- This fixed axle carries one driven wheel of a 2 t carrier, with the wheel's reducer inside it.
- Datum: outer face of a 25 mm carrier plate; z points outward.
- Plate: 100 mm seat bore, open downward; five M10 screws from behind on a 160 mm circle, at 0, ±60 and ±120 degrees from the top.
- Bearings: two taper roller bearings, 100 mm bore, at z 28 to 53 and 59 to 84. Then a 2 mm tab washer (tab 12 wide) and an 18 mm KM 20 nut, M100 x 2.
- Lip seal for a 115 mm shaft at z 15 to 27.
- Reducer: 80 mm body, entering from behind; face at z 75, 50 mm pilot, eight M6 on a 70 mm circle, screwed from outside.
- A rotating cap starts at z 107; its 44 mm boss reaches in to z 81.
- Load: 5.5 kN at z 75, doubled for shock; 240 N m reaction torque.
- Quantity: 200 a year.

The reducer sets the inside and the bearings the outside. An 82 mm bore clears the 80 mm body and leaves 9 mm of wall under the 100 mm seats. With 11 kN at 47 mm from the inner seat's shoulder, bending there is only about 10 MPa, so plain C45 is enough.

It is turned from solid bar. Bearing seats, seal track, thread and reducer pilot are cut in one chucking, which keeps wheel and reducer on one axis.

The 115 mm seal track also forms the inner bearing's shoulder. A 184 x 12 mm flange takes the five M10 threads, and a 10 mm spigot centres it in the plate. Inside, a 12 mm web carries the reducer; its 50 mm bore leaves 3 mm round the rotating boss.

The spindle ends at z 105, 2 mm short of the cap. A milled slot, 13 wide and 5.5 deep, holds the washer's tab and leaves 3.5 mm over the bore.

The part in build123d (millimetres):

```python
"""Spindle. Carries the wheel outside and the reducer inside."""

import math
from collections import namedtuple
from build123d import *

HUB_BEARING = (100, 140, 25)  # tapered roller bearing 32920
SEAL_D = 115
SPINDLE_FLANGE_D, SPINDLE_FLANGE_T, SPINDLE_PILOT_L, SPINDLE_PCD, SPINDLE_BORE = 184, 12, 10, 160, 82
SPINDLE_ANGLES = (-120, -60, 0, 60, 120)  # screws from the top, clear of the motor; the dropout is below
INNER_CONE_AT = 28
OUTER_CONE_AT = 59
WEB_AT = 75
WEB_T = 12
LOCK_NUT = (130, 18, 2)
TAB_WASHER = (142, 2, 12, 3.5)
TAB_SLOT = (13, 5.5)
TAB_SLOT_R = 3.5
Gearmotor = namedtuple("Gearmotor", "d gear pilot nose pcd screw screws shaft reach key frame stator brake encoder")
WHEEL_MOTOR = Gearmotor(80, 112, 50, 3, 70, 6, 8, 25, 39, None, 110, 115, 45, 25)
CLEAR = {3: 3.4, 4: 4.5, 5: 5.5, 6: 6.6, 8: 9, 10: 11, 12: 13.5}
WASHER_AT = OUTER_CONE_AT + HUB_BEARING[2]
NUT_AT = WASHER_AT + TAB_WASHER[1]
SPINDLE_END = NUT_AT + LOCK_NUT[1] + 1
STANDING = (Align.CENTER, Align.CENTER, Align.MIN)
HANGING = (Align.CENTER, Align.CENTER, Align.MAX)


def polar(r, angle):
    return r * math.cos(math.radians(angle)), r * math.sin(math.radians(angle))


def circle_of(pcd, count, start=0):
    return [polar(pcd / 2, start + 360 * k / count) for k in range(count)]


def gear_holes(m):
    return circle_of(m.pcd, m.screws, 180 / m.screws)


SPINDLE_HOLES = [polar(SPINDLE_PCD / 2, a) for a in SPINDLE_ANGLES]


def rounds(*steps, mode=Mode.ADD):
    """Cylinders about z, each as (diameter, from, to)."""
    for d, z0, z1 in steps:
        with Locations((0, 0, z0)):
            Cylinder(d / 2, z1 - z0, align=STANDING, mode=mode)


def bores(*steps):
    rounds(*steps, mode=Mode.SUBTRACT)


def holes(points, d, top=0, depth=None):
    """Holes along z, through or down from top."""
    with Locations(*[(x, y, top) for x, y in points]):
        Hole(d / 2, depth) if depth is None else Cylinder(d / 2, depth, align=HANGING, mode=Mode.SUBTRACT)


def rims(builder, *circles):
    """The round edges given as (diameter, z)."""
    arcs = builder.edges().filter_by(GeomType.CIRCLE)
    return [e for e in arcs if any(abs(2 * e.radius - d) < 0.002 and abs(e.arc_center.Z - z) < 0.002 for d, z in circles)]


SPINDLE_SEAT_D, RELIEF_D, RELIEF = HUB_BEARING[0] - 0.02, HUB_BEARING[0] - 3, (WASHER_AT - 5, WASHER_AT - 1)
GEAR_HOLES, TAB_SLOT_FLOOR, TAB_SLOT_END = gear_holes(WHEEL_MOTOR), HUB_BEARING[0] / 2 - TAB_SLOT[1], WASHER_AT - 2

with BuildPart() as spindle:
    rounds((SPINDLE_SEAT_D, -SPINDLE_PILOT_L, 0), (SPINDLE_FLANGE_D, 0, SPINDLE_FLANGE_T), (SEAL_D, SPINDLE_FLANGE_T, INNER_CONE_AT),
           (SPINDLE_SEAT_D, INNER_CONE_AT, RELIEF[0]), (RELIEF_D, *RELIEF), (SPINDLE_SEAT_D, RELIEF[1], SPINDLE_END))  # the end is M100 x 2
    bores((SPINDLE_BORE, -SPINDLE_PILOT_L, WEB_AT), (WHEEL_MOTOR.pilot, WEB_AT, WEB_AT + WEB_T), (SPINDLE_BORE, WEB_AT + WEB_T, SPINDLE_END))
    chamfer(rims(spindle, (SPINDLE_SEAT_D, -SPINDLE_PILOT_L), (SPINDLE_BORE, -SPINDLE_PILOT_L), (SPINDLE_FLANGE_D, 0), (SPINDLE_FLANGE_D, SPINDLE_FLANGE_T),
                 (SEAL_D, INNER_CONE_AT), (WHEEL_MOTOR.pilot, WEB_AT)), 1)
    chamfer(rims(spindle, (SPINDLE_SEAT_D, SPINDLE_END)), 1.5)
    holes(SPINDLE_HOLES, 10)
    holes(GEAR_HOLES, CLEAR[6])
    with BuildSketch(Plane.XY.offset(TAB_SLOT_END)):
        with Locations((TAB_SLOT_FLOOR, 0)):
            RectangleRounded(3 * TAB_SLOT[1], TAB_SLOT[0], TAB_SLOT_R, align=(Align.MIN, Align.CENTER))
    extrude(amount=SPINDLE_END - TAB_SLOT_END, mode=Mode.SUBTRACT)

result = spindle.part
```
